- Body of the valve that bleeds air or purge gas into a vacuum oven. It must shut tight against full vacuum. 400 a year.
- Datum: the control panel's back, on the valve's axis; distances backward, in mm.
- Panel: 1.2 steel with a 12.3 hole; an M12 x 1 nut and washer clamp the body from the front. A cap also screws onto this thread, up to 10 ahead of the datum.
- Deck: its front flange, 1.2 thick, lies on the panel's back and ends 15 above the axis.
- Needle: bronze, thread M8 x 0.75, entering from the front. Its O-ring, 6.6 across, runs in a 6 bore at 8.5, and moves 2.25 forward. Its plastic cone of 60° shuts on an edge 4 in diameter at 21.5.
- Gas inlet: a G1/8 connector from the left, at 16, sealing on a flat 14 from the axis, with a 14 hexagon.
- Outlet to the chamber: compression fitting for 1/4 inch tube, nut 7/16-20, mouth at 40.

Tightness depends on the needle meeting its seat squarely. So thread, O-ring bore and seat are all cut in one chucking, from 316 bar, which purge gas and solvent vapour don't attack.

The bores step down from the front. The thread's core is 7.25 mm, so the 6.6 mm O-ring passes it untouched, and a cone 1.7 mm long then squeezes the ring gently into its 6 mm bore. The bore is reamed only as far as 13 mm back, where the ring runs. The seat is a sharp edge on a 4 mm hole, 2.5 mm long, which opens into the outlet's 4.5 mm bore.

The body is 32 mm in diameter because of the side inlet: a flat milled 14 mm from the axis is then 15.5 mm wide, enough for the connector's 14 mm face. Its first 6 mm behind the panel are turned down to 24 mm, which clears the deck's flange by 3 mm. The outlet's socket and threaded nose are turned on the body itself, which saves a joint on the vacuum side.

CAD program (FreeCAD, mm):

```python
"""Needle body. z runs forward from the panel's back, so places behind the panel are negative; the gas inlet is at -x."""

import FreeCAD as App
import Part
from FreeCAD import Vector

REAM = 0.2
SMALL_D, SMALL_THREAD, SMALL_BORE = 6.35, 11.11, 4.5
SOCKET = 8
CONE = 2.4
NOSE_RELIEF, NOSE_RELIEF_DEPTH, SOCKET_PLAY = 2.5, 0.9, 0.1
LEAD_IN = 1.7
NEEDLE_BODY_D, NEEDLE_BODY_L, NEEDLE_FLAT, NEEDLE_PORT_Z, NEEDLE_MOUTH = 32, 28, 14, -16, -40
NEEDLE_STEP_D, NEEDLE_STEP_Z = 24, -6
NEEDLE_NECK = 12
NEEDLE_NECK_L = 10
NEEDLE_THREAD = 8
NEEDLE_PITCH = 0.75
NEEDLE_BORE = 6
NEEDLE_SEAT_Z = -21.5
NEEDLE_SEAT_D = 4
NEEDLE_TAPPED, NEEDLE_CORE_Z, NEEDLE_REAMED = -1.2, -2.5, -13
NEEDLE_SEAT_L = 2.5
G_EIGHTH = 9.73
G_CORE = 8.8
G_TAPPED = 8
G_DRILLED = 10


def turned(*points):
    """Half section (radius, height) of a turned piece, to revolve about z."""
    corners = [Vector(radius, 0, z) for radius, z in points]
    return Part.Face(Part.makePolygon(corners + corners[:1]))


def socket(d, thread, bore, mouth, way, length):
    """Profile points of a compression fitting's socket and threaded nose, from the bore out to the foot of the thread's relief."""
    r, crest, root = (d + SOCKET_PLAY) / 2, thread / 2, thread / 2 - NOSE_RELIEF_DEPTH
    steps = [(bore / 2, -SOCKET), (r, -SOCKET), (r, -CONE), (r + 0.9, 0), (root, 0), (crest, -NOSE_RELIEF_DEPTH),
             (crest, NOSE_RELIEF - length), (root, NOSE_RELIEF - length), (root, -length)]
    return [(radius, mouth + way * z) for radius, z in steps]


r, step, neck = NEEDLE_BODY_D / 2, NEEDLE_STEP_D / 2, NEEDLE_NECK / 2
core, bore, drilled, seat = (d / 2 for d in (NEEDLE_THREAD - NEEDLE_PITCH, NEEDLE_BORE, NEEDLE_BORE - REAM, NEEDLE_SEAT_D))
throat = NEEDLE_SEAT_Z - NEEDLE_SEAT_L

section = turned(*socket(SMALL_D, SMALL_THREAD, SMALL_BORE, NEEDLE_MOUTH, -1, -NEEDLE_BODY_L - NEEDLE_MOUTH),
                 (r - 1, -NEEDLE_BODY_L), (r, 1 - NEEDLE_BODY_L),
                 (r, NEEDLE_STEP_Z - 1), (r - 1, NEEDLE_STEP_Z), (step, NEEDLE_STEP_Z), (step, 0),
                 (neck, 0), (neck, NEEDLE_NECK_L - 0.7), (neck - 0.7, NEEDLE_NECK_L), (core, NEEDLE_NECK_L), (core, NEEDLE_CORE_Z),
                 (bore, NEEDLE_CORE_Z - LEAD_IN), (bore, NEEDLE_REAMED), (drilled, NEEDLE_REAMED), (drilled, NEEDLE_SEAT_Z),
                 (seat, NEEDLE_SEAT_Z), (seat, throat), (SMALL_BORE / 2, throat))
part = section.revolve(Vector(0, 0, 0), Vector(0, 0, 1), 360)
part = part.cut(Part.makeCylinder(NEEDLE_THREAD / 2, NEEDLE_NECK_L - NEEDLE_TAPPED, Vector(0, 0, NEEDLE_TAPPED)))
part = part.cut(Part.makeBox(r, 2 * r, NEEDLE_NECK_L - NEEDLE_MOUTH, Vector(-NEEDLE_FLAT - r, -r, NEEDLE_MOUTH)))
for d, depth in ((SMALL_BORE, NEEDLE_FLAT), (G_CORE, G_DRILLED), (G_EIGHTH, G_TAPPED)):
    part = part.cut(Part.makeCylinder(d / 2, depth, Vector(-NEEDLE_FLAT, 0, NEEDLE_PORT_Z), Vector(1, 0, 0)))

result = part
Part.show(result)
```
